Where the back of a stair-climbing chair folds, the lower frame tube at each side needs a hinge plate. All sizes are from the pivot. The tube, 25 mm across, ends 20 mm below it. The pivot is a shoulder screw whose M8 end passes through this part and takes a nut. A lock housing with a 20 mm spigot, 5 mm long, has to be welded in 48 mm away, 32 mm up the back and 36 mm behind it. The other half of the hinge swings past the outer face, 1.5 mm off. The upper tube that it carries is also 25 mm across and in line with the lower one; it starts 20 mm above the pivot and folds forward by 100 degrees. When the attendant pushes the grips forward, the lock carries 2.6 kN, and the tube sees 125 N m. Yearly need: 400.

Everything here lies in one plane, so a flat plate will do: S355, 5 mm thick, laser-cut, as thick as the spigot is long.

A slot 25 mm wide lets the plate straddle the tube's end by 21 mm. That places it for welding and gives a seam on each side of the tube. These seams and the lock housing's are laid on the inner face only: a 3 mm bead on the outer face would jam the other half, which passes 1.5 mm off. The seams are 25 mm apart, so each carries 125 / 0.025 = 5 kN.

The narrower finger beside the tube is 4.5 mm wide, so 5 kN gives 222 MPa in it, the highest stress in the plate; S355 takes that. Round the lock's 20.2 mm hole a ring of 4.9 mm remains; the 2.6 kN pulls on two such strips of 5 mm plate with 53 MPa. The pivot hole is 8.2 mm, so the screw's shoulder stops against the face and the nut can be pulled tight without pinching the hinge. The outline wraps tube, pivot and lock, and its corners are rounded. The upper tube moves in the plate's own plane: upright, it stands clear in the hollow between pivot and lock; folded, its edge comes down to 17.5 mm in front of the lower tube's middle line. That is 16 mm below the pivot, and there the plate's front edge, at 17 mm, can't come further forward. The narrow finger starts only 20 mm below the pivot, clear of the folded tube, so it could be made wider.

CAD program (CadQuery, mm):

```python
"""Lower leaf. Straddles the end of a seat tube; x runs up the back from the pivot."""

from math import asin, atan2, cos, degrees, dist, radians, sin
import cadquery as cq


def step(point, angle, along, across=0.0):
    """The point that lies so far along a direction, and so far to its left."""
    c, s = cos(radians(angle)), sin(radians(angle))
    return (point[0] + along * c - across * s, point[1] + along * s + across * c)


def bearing_to(a, b):
    return degrees(atan2(b[1] - a[1], b[0] - a[0]))


O = (0, 0)
LUG_T = 5
PIVOT_HOLE = 8.2
BOSS_HOLE = 20.2
TUBE = 25
FOLD_GAP = 20
FOLD_LOCK_ANGLE = -48
FOLD_LOCK_R = 48
FOLD_LOCK = step(O, FOLD_LOCK_ANGLE, FOLD_LOCK_R)


def headings(circles):
    """The direction of each straight of a line that wraps circles (x, y, r): r > 0 turns left, r < 0 turns right."""
    return [bearing_to(a, b) + degrees(asin((a[2] - b[2]) / dist(a[:2], b[:2]))) for a, b in zip(circles, circles[1:])]


def outline(circles):
    """Straights and arcs of that line, closed."""
    ring = [*circles, *circles[:2]]
    ways = headings(ring)
    touch = lambda c, way: step(c, way, 0, -c[2])
    line = cq.Workplane("XY").moveTo(*touch(ring[0], ways[0]))
    for b, way, next_way in zip(ring[1:], ways, ways[1:]):
        turn = (next_way - way) % (360 if b[2] > 0 else -360)
        line = line.lineTo(*touch(b, way)).threePointArc(touch(b, way + turn / 2), touch(b, way + turn))
    return line.close()


leaf = outline([(-38, 14, 3), (-38, -24, 3), (*FOLD_LOCK, 15), (23, -10, -5), (0, 0, 17)]).extrude(LUG_T)
leaf = leaf.cut(
    cq.Workplane("XY").box(30, TUBE, LUG_T, centered=(False, True, False)).translate((-FOLD_GAP - 30, 0, 0))
)
for d, spot in ((PIVOT_HOLE, O), (BOSS_HOLE, FOLD_LOCK)):
    leaf = leaf.cut(cq.Workplane("XY").pushPoints([spot]).circle(d / 2).extrude(LUG_T))

result = leaf
```
